- Holds one upright of a sheet-feeding portal to a concrete floor.
- The upright is a steel plate 15.9 mm thick and 330 mm long. Its lower edge stands 25.4 mm above the floor.
- Datum: the upright's outer face and front lower corner.
- Floor anchors are M16, with 30 mm washers, on the outer side.
- Load: 1.7 kN of weight, and about 280 N m of tipping to front or rear as a pusher works 1.4 m up.
- A boom overhangs the front.
- Press vibration, oil on the floor.
- 80 a year; left and right should be the same piece.

A flat plate welded under the upright is the simplest foot, and at 25.4 mm it fills the height given. It is laser-cut S235, 80 × 425 mm, with two 18 mm anchor holes drilled in a jig. The pattern is symmetrical end to end, so the same piece turned round serves the other side.

The anchors stand 24 mm outside the upright's face. A 30 mm washer then leaves 9 mm for the weld. They are 240 mm apart: 280 N m / 0.24 m is about 1.2 kN of pull, small for M16.

Since the boom hangs over the front, the plate runs 85 mm ahead of the upright but only 10 mm behind it. It also passes 15 mm under the inner face, which leaves a ledge for a weld on both sides.

The model, in FreeCAD:

```python
"""Portal foot, as it stands under the right upright.

x runs outward from midway between the two uprights, y to the rear from the middle of the plate's length, z up from the floor.
The upright's outer face is at x = 765.9, its front lower corner at y = -127.5, z = 25.4.
"""

import FreeCAD as App
import Part
from FreeCAD import Vector


def grid(xs, ys, z=0):
    return [Vector(x, y, z) for x in xs for y in ys]


def pair(pitch, middle=0):
    return (middle - pitch / 2, middle + pitch / 2)


T25 = 25.4
ANCHOR_HOLE = 18  # for M16 floor anchors
UP = Vector(0, 0, 1)
FOOT_X, FOOT_Y, ANCHOR_X = (735, 815), (1205, 1630), 790


def holes(d, depth, face, points):
    """Holes from points on a face that looks along face."""
    return [Part.makeCylinder(d / 2, depth, p, -face) for p in points]


width = FOOT_X[1] - FOOT_X[0]
length = FOOT_Y[1] - FOOT_Y[0]
p = Part.makeBox(width, length, T25, Vector(FOOT_X[0], pair(length)[0], 0))
p = p.makeFillet(6, [e for e in p.Edges if e.BoundBox.ZLength > T25 / 2])
p = p.cut(holes(ANCHOR_HOLE, T25, UP, grid([ANCHOR_X], pair(240), T25)))

result = p
Part.show(result)
```
